When a cleaning robot docks, it meets power and water here. This part carries both charging poles, the filling coupler and a small camera, and insulates the poles from the metal panel that it sits on.

Datum: the panel's front face, the centreline, heights from the floor. Left and right are the robot's own.
- Panel: 1.9 mm aluminium with an opening 100 mm wide, 673 to 803 high. M3 screws come from behind at ±73.5, 685 and 780 high.
- Contacts: copper, 60 × 19 × 12 mm with round ends, centred 756 and 789 high, 29 V and 50 A, with M5 screws from behind, 18 mm to each side of the middle, and a brass terminal 12 mm across in the middle. Their back edges have a 1 mm chamfer. The dock presses on them.
- Coupler: G1/2 thread, body 30 mm across and 22 mm long, 22 mm left, 702 high.
- Camera: 42 × 42 × 23 mm, 22 mm right, same height. Two M3 screws come from behind, 20 mm apart and 10 mm above its middle; its lead leaves at the back, 8 mm below the middle.

Behind the panel there are 85 mm of room up to 796 high. From there the cover and a steel hoop leave only a notch 74 mm wide, up to 803. Above the panel, a bevel starts at 824. Drips are normal. One per robot, 300 a year.

Fifty amps next to dripping water calls for a flame-retardant insulator, so this is PC-ABS V0. Deep cups with thin, even walls suit injection moulding, and everything here draws straight in and out, so the tool needs no slides.

The plate is 156 mm wide, reaches from 641 to 820 mm and stands 7 mm proud, with the rim cored out from behind. Inside the rim the face is sunk by 4 mm, which leaves a floor of 3 mm. Walls are 2.5 mm with 1 to 2° of draft and rounded inside corners.

Each contact has its own seat, 11 mm deep, so 1 mm of copper stands proud of that floor for the dock to press on. The copper still lies 3 mm behind the rim, so the dock's pads must reach inside it. The two seats are about 13 mm apart. Coupler and camera share a cup 92 × 50 mm and 50 mm deep, which sinks them at least 27 mm behind the face, out of harm's way.

Four bosses hold melted-in M3 inserts for the screws from behind, so none shows in front.

The model, in CadQuery:

```python
"""Dock bezel. x points to the robot's left, y is the height from the floor, and z points out from the panel's front face."""

import math
import cadquery as cq

CLEAR = {3: 3.4, 4: 4.5, 5: 5.5, 6: 6.6, 8: 9}
DOCK_W, DOCK_LOW, DOCK_HIGH, DOCK_CUT, DOCK_RIM, DOCK_T, DOCK_POCKET = 156, 641, 820, 30, 13, 7, 4
PORT_W, PORT_H, PORT_Z, PORT_DEEP = 92, 50, 702, 50
CONTACT_W, CONTACT_H, CONTACT_Z = 60, 19, (756, 789)
CONTACT_T = 12
CONTACT_PITCH = 36
TERMINAL_D = 12
BEZEL_WALL = 2.5
PORT_X = 22
BEZEL_R = BEZEL_WALL / 2
PORT_R = 2.5
DOCK_SCREWS = [(x, z) for x in (-73.5, 73.5) for z in (685, 780)]
DRAFT = 1
PORT_CAMERA_PITCH = 20
SIDES = (1, -1)


def both_sides(half):
    """An outline from its +x half."""
    return [*half, *((-x, y) for x, y in reversed(half))]


def holes(points, z, diameter, reach=5):
    """Cutters for holes along z, reaching so far to both sides."""
    return cq.Workplane("XY", origin=(0, 0, z)).pushPoints(points).circle(diameter / 2).extrude(reach, both=True)


CONTACT_BACK = DOCK_T - DOCK_POCKET + 1 - CONTACT_T
PORT_BACK = DOCK_T - DOCK_POCKET - PORT_DEEP
CONTACT_HOLES = [(s * CONTACT_PITCH / 2, z) for z in CONTACT_Z for s in SIDES]
PORT_CAMERA_HOLES = [(-PORT_X + s * PORT_CAMERA_PITCH / 2, PORT_Z + 10) for s in SIDES]


def dock_shield(inset, top_cut=0):
    """The outline of the dock bezel; its pocket has the upper corners cut as well."""
    w, low, high, cut = DOCK_W / 2 - inset, DOCK_LOW + inset, DOCK_HIGH - min(inset, 0.75 * inset + 1), DOCK_CUT - 0.6 * inset
    return both_sides([(w - cut, low), (w, low + cut), *[(w, high - top_cut)] * bool(top_cut), (w - top_cut, high)])


def dock_cups(wall, top):
    """The cup of the port and the insulating seats of the contacts, grown by wall."""
    port = (
        cq.Workplane("XY", origin=(0, PORT_Z, top))
        .placeSketch(cq.Sketch().rect(PORT_W + 2 * wall, PORT_H + 2 * wall).vertices().fillet(PORT_R + wall))
        .extrude(-(top - PORT_BACK + wall), taper=DRAFT)
        .faces("<Z")
        .edges()
        .fillet(BEZEL_R + wall)
    )
    seats = (
        cq.Workplane("XY", origin=(0, 0, top))
        .pushPoints([(0, z) for z in CONTACT_Z])
        .slot2D(CONTACT_W + 1 + 2 * wall, CONTACT_H + 1 + 2 * wall)
        .extrude(-(top - CONTACT_BACK + wall), taper=DRAFT)
        .faces("<Z")
        .edges()
        .fillet(BEZEL_R + wall)
    )
    return port.union(seats)


def dock_groove():
    """The hollow behind the rim, round four screw bosses."""
    deep = DOCK_T - BEZEL_WALL
    core = (
        cq.Workplane("XY")
        .polyline(dock_shield(DOCK_RIM + 3.5, 16))
        .close()
        .workplane(offset=deep)
        .polyline(dock_shield(DOCK_RIM - 1, 16))
        .close()
        .loft(ruled=True)
    )
    bosses = (
        cq.Workplane("XY")
        .pushPoints([(x + math.copysign(4, x), z) for x, z in DOCK_SCREWS])
        .slot2D(16, 8)
        .extrude(deep, taper=-2 * DRAFT)
    )
    groove = cq.Workplane("XY").polyline(dock_shield(BEZEL_WALL)).close().extrude(deep, taper=2 * DRAFT).cut(core).cut(bosses)
    # The bosses' round ends run smoothly into their flanks at the screws' x, with no crease to round
    smooth_x = DOCK_SCREWS[-1][0]
    return (
        groove.edges()
        .filter(lambda e: e.Center().z > 1 and abs(abs(e.Center().x) - smooth_x) > 0.1)
        .fillet(BEZEL_R)
    )


def dock_pocket():
    return (
        cq.Workplane("XY", origin=(0, 0, DOCK_T))
        .polyline(dock_shield(DOCK_RIM, 16))
        .close()
        .workplane(offset=-DOCK_POCKET)
        .polyline(dock_shield(DOCK_RIM + DOCK_POCKET, 16))
        .close()
        .loft(ruled=True)
        .edges("not >Z")
        .fillet(BEZEL_R)
    )


bezel = (
    cq.Workplane("XY")
    .polyline(dock_shield(0))
    .close()
    .extrude(DOCK_T, taper=2 * DRAFT)
    .faces(">Z")
    .edges()
    .chamfer(1.5)
)
# The rim is cored from behind
bezel = bezel.cut(dock_groove()).cut(dock_pocket()).union(dock_cups(BEZEL_WALL, 0))
# The roots of the cups on the back
bezel = bezel.edges(cq.selectors.BoxSelector((-50, 670, -0.1), (50, 805, 0.1))).fillet(BEZEL_R)
bezel = bezel.cut(dock_cups(0, DOCK_T - DOCK_POCKET))

result = (
    bezel.cut(holes(CONTACT_HOLES, CONTACT_BACK, CLEAR[5]))
    # The terminals pass clear through the seats, so that brass bears on copper
    .cut(holes([(0, z) for z in CONTACT_Z], CONTACT_BACK, TERMINAL_D + 0.6))
    .cut(holes(PORT_CAMERA_HOLES, PORT_BACK, CLEAR[3]))
    .cut(holes([(-PORT_X, PORT_Z - 8)], PORT_BACK, 14))
    .cut(holes([(PORT_X, PORT_Z)], PORT_BACK, 21.5))  # G1/2 bulkhead coupler
    .cut(holes(DOCK_SCREWS, 0, 4))  # M3 heat-set inserts
)
```
